- Second-last reduction in a toy's gearbox, 3 to 1, turning free on a fixed 2 mm steel pin.
- Positions along the pin, from the box's midplane:
  - free room: 2.85 mm (another gear on the same pin) to 10.35 mm (a post);
  - driving pinion: PA6, 10 teeth, module 0.5, from 2.6 to 5.3 mm, its axis 9.95 mm away;
  - driven gear: PA6, 30 teeth, module 0.8, from 5.6 to 9.6 mm, its axis 15.95 mm away.
- Both partners are cut for a profile shift of 0.4: the pinion plus, the big gear minus.
- Load: 3.75 N at the driven gear's teeth, when the clutch beyond it slips. Up to about 230 rpm.
- Greased once. 50,000 a year.

Two tooth rings in one moulding need no joint to carry the torque between them. Acetal suits both PA6 partners and the steel pin.

The wheel has 30 teeth of module 0.5 and is 2.1 mm wide. It stays inside the width of its driving pinion. The small end has 10 teeth of module 0.8 and is 5.15 mm wide, so it overlaps the driven gear at both sides whatever the end play. The profile shifts answer the partners': minus 0.4 on the wheel, plus 0.4 on the pinion, whose ten teeth would otherwise be undercut and weak.

The tooth load of 3.75 N on 4 mm of shared width bends the small teeth with about 4 MPa, low for acetal.

The whole is 7.25 mm long, which leaves 0.1 mm at one end and 0.15 mm at the other. The bore is 2.12 mm, with a lead-in for the pin. The mould parts at the wheel's back.

CAD program (CadQuery, mm):

```python
"""Third gear."""

import math
import cadquery as cq

GEAR_PIN = (2, 26)
SMALL_TEETH = 10
BIG_TEETH = 30
MODULES = (0.5, 0.5, 0.8)
SHIFT = 0.4
BACKLASH = 0.06
THIRD_Z = (2.95, 5.05, 10.2)


def polar(r, angle):
    return r * math.cos(math.radians(angle)), r * math.sin(math.radians(angle))


def teeth(z, module, count, shift):
    """Involute teeth of 20 degrees, the first on +x."""
    pressure = math.radians(20)
    pitch = module * count / 2
    base = pitch * math.cos(pressure)
    root = pitch - module * (1.25 - shift)
    tip = pitch + module * (1 + shift - (0.15 if shift > 0 else 0))
    involute = lambda a: math.tan(a) - a
    at_pitch = (module * (math.pi / 2 + 2 * shift * math.tan(pressure)) - BACKLASH) / 2 / pitch + involute(pressure)
    half = lambda r: math.degrees(at_pitch - involute(math.acos(min(1, base / r))))
    start = max(root, base)
    middle = (start + tip) / 2
    outline = cq.Workplane("XY", origin=(0, 0, z)).moveTo(*polar(start, -half(start)))
    for k in range(count):
        a, b = k * 360 / count, (k + 1) * 360 / count
        outline = (
            outline.threePointArc(polar(middle, a - half(middle)), polar(tip, a - half(tip)))
            .lineTo(*polar(tip, a + half(tip)))
            .threePointArc(polar(middle, a + half(middle)), polar(start, a + half(start)))
        )
        if start > root + 0.05:
            outline = outline.lineTo(*polar(root, a + half(root) + 2)).lineTo(*polar(root, b - half(root) - 2))
        outline = outline.lineTo(*polar(start, b - half(start)))
    return outline.close()


stage = 1
low, step, high = THIRD_Z

wheel = teeth(low, MODULES[stage], BIG_TEETH, -SHIFT).extrude(step - low)
pinion = teeth(step, MODULES[stage + 1], SMALL_TEETH, SHIFT).extrude(high - step)

result = (
    wheel.union(pinion)
    .faces(">Z")
    .workplane(origin=(0, 0, high))
    .cskHole(GEAR_PIN[0] + 2 * 0.06, GEAR_PIN[0] + 2 * 0.3, 90)
)
```
